A lidar stands still on a tube above a spinning radar, and this mount joins the two. Datum: the underside of the lidar's foot, on the tube's axis; in mm.

- Lidar: 100 square foot, M4 screws from above at (±40, ±40), 0.5 kg. It gives off 16 W, so its foot is warm.
- Tube: 24 outside, 20 bore, ending 10 below the datum. A flat on its -x side, 11.2 from the axis and 28 long, sets the lidar's direction.
- The lidar's 5 mm cable comes in from +y and goes down the tube.
- Radar boards turn below, up to 13.5 under the datum, at radius 65 and more; their plug reaches 3 under it from radius 73. A drum lid turns 42 under it.
- A grab puts 100 N sideways on the lidar, 68 above the datum.
- It must come off the tube with hand tools. Five a year.

Warmth from the lidar rules out a soft printing plastic, so I take PA12, printed from powder. That also allows a clamp and cable way in one piece.

A plate 92 mm square and 4 mm thick has two diagonal ribs, 8 mm deep in all, running to the M4 inserts. That stays above the turning boards, and the corners, at radius 63, clear the plug. The hub is 34 mm across and ends at 37 mm, 5 mm over the drum's lid.

The tube enters to a shoulder at 10 mm. Its upper 9 mm sit in a closed collar. Below, a 2 mm cross cut frees two jaws 16 mm high, joined by a spine at the back. One M4 screw across a 3 mm slit closes them, and a flat in the bore sets the direction.

A 7 mm slot in the top, from the +y edge to the bore, leads the cable in; the lidar's foot bridges it.

The collar is the weak spot. The grab gives about 8.3 N m there, and 6 x 8,300 / (24 x 9²) = 26 MPa at its edges, which needs a test.

CAD program (CadQuery, mm):

```python
"""Lidar mount. Its top lies on z = 0. A closed collar sits on the mast's end; under it two jaws on a spine clamp the mast and its flat."""

import math
import cadquery as cq

SIDES = (-1, 1)
CLEAR = {3: 3.4, 4: 4.5, 5: 5.5}  # ISO 273 clearance holes
INSERT_HOLE = {3: 4, 4: 5, 5: 6}
LEAD = 0.5  # lead-in chamfer on seats and spigots


def grid(x, y, centre=(0, 0)):
    """The corners of a rectangle x by y."""
    return [(centre[0] + i * x / 2, centre[1] + j * y / 2) for j in SIDES for i in SIDES]


CHASSIS_H = 66
TYRE_D = 140
AXLE_Z = TYRE_D / 2
DECK_Z = AXLE_Z + CHASSIS_H / 2
POST_H = 227
PLATE_T = 5
SHELF_Z = DECK_Z + POST_H + PLATE_T
TOP_Z = SHELF_Z + POST_H + PLATE_T
PEDESTAL_H = 150
PEDESTAL_ROOF = 8
PEDESTAL_Z = TOP_Z + PEDESTAL_H
HOUSING_H = 56
HOUSING_NECK = 21
HOUSING_Z = PEDESTAL_Z - PEDESTAL_ROOF + HOUSING_NECK - HOUSING_H
BEARING_PLATE_T = 6
PILLAR_H = 31
PILLAR_Z = HOUSING_Z - BEARING_PLATE_T - PILLAR_H
MAST_D = 24
MAST_WALL = 2
MAST_SOCKET = 5.5
MAST_FLAT = 11.2
MAST_Z, MAST_H = PILLAR_Z - MAST_SOCKET, 252.5
LIDAR_Z = 894
LIDAR_SCREWS = grid(80, 80)
MOUNT_W, MOUNT_T, MOUNT_R, MOUNT_HUB, MOUNT_H = 92, 4, 6, 34, 37
MOUNT_RIB_W, MOUNT_RIB_H = 11, 8
MOUNT_SLOT, MOUNT_PLAY, MOUNT_SCREW_Y = 7, 0.1, 20.5
JAW_H, JAW_SLIT, JAW_CUT, JAW_SPINE, JAW_EAR = 16, 3, 2, 11, (16, 27)  # the slit closes by 1 to grip
MOUNT_SCREW_Z = MOUNT_H - JAW_H / 2
MOUNT_SHOULDER = LIDAR_Z - MAST_Z - MAST_H

mount = cq.Workplane("XY").rect(MOUNT_W, MOUNT_W).extrude(-MOUNT_T).edges("|Z").fillet(MOUNT_R)
for turn in (45, -45):
    rib_length = 2 * math.hypot(*LIDAR_SCREWS[0]) + MOUNT_RIB_W
    mount = mount.union(cq.Workplane("XY").slot2D(rib_length, MOUNT_RIB_W, turn).extrude(-MOUNT_RIB_H))
mount = mount.union(cq.Workplane("XY").circle(MOUNT_HUB / 2).extrude(-MOUNT_H))
mount = mount.union(
    cq.Workplane("XY", origin=(0, 0, -MOUNT_H)).box(*JAW_EAR, JAW_H, centered=(True, False, False))
)

flat = cq.Workplane("XY", origin=(-MAST_FLAT - MOUNT_PLAY - MAST_D / 2, 0, -MOUNT_H)).box(
    MAST_D, MAST_D, MOUNT_H, centered=(True, True, False)
)
bore = (
    cq.Workplane("XY", origin=(0, 0, -MOUNT_H))
    .circle(MAST_D / 2 + MOUNT_PLAY)
    .extrude(MOUNT_H - MOUNT_SHOULDER)
    .cut(flat)
)
mount = (
    mount.cut(bore)
    .edges(
        cq.selectors.BoxSelector(
            (-MAST_D / 2 - 1, -MAST_D / 2 - 1, -MOUNT_H - 0.1),
            (MAST_D / 2 + 1, MAST_D / 2 + 1, -MOUNT_H + 0.1),
            boundingbox=True,
        )
    )
    .chamfer(LEAD)
)
mount = mount.cut(cq.Workplane("XY").circle(MAST_D / 2 - MAST_WALL).extrude(-MOUNT_H))
mount = mount.cut(
    cq.Workplane("XY", origin=(0, 0, -MOUNT_SHOULDER)).box(
        MOUNT_SLOT, MOUNT_W, MOUNT_SHOULDER, centered=(True, False, False)
    )
)  # for the cable
mount = mount.cut(
    cq.Workplane("XY", origin=(0, 0, -MOUNT_H)).box(JAW_SLIT, MOUNT_W, JAW_H, centered=(True, False, False))
)
mount = mount.cut(
    cq.Workplane("XY", origin=(0, -JAW_SPINE, JAW_H - MOUNT_H)).box(
        MOUNT_W, MOUNT_W, JAW_CUT, centered=(True, False, False)
    )
)  # the cross cut frees the jaws
mount = mount.cut(
    cq.Workplane("YZ", origin=(0, MOUNT_SCREW_Y, -MOUNT_SCREW_Z))
    .circle(CLEAR[4] / 2)
    .extrude(MOUNT_W / 2, both=True)
)
mount = mount.cut(
    cq.Workplane("XY").pushPoints(LIDAR_SCREWS).circle(INSERT_HOLE[4] / 2).extrude(-MOUNT_H)
)

result = mount
```
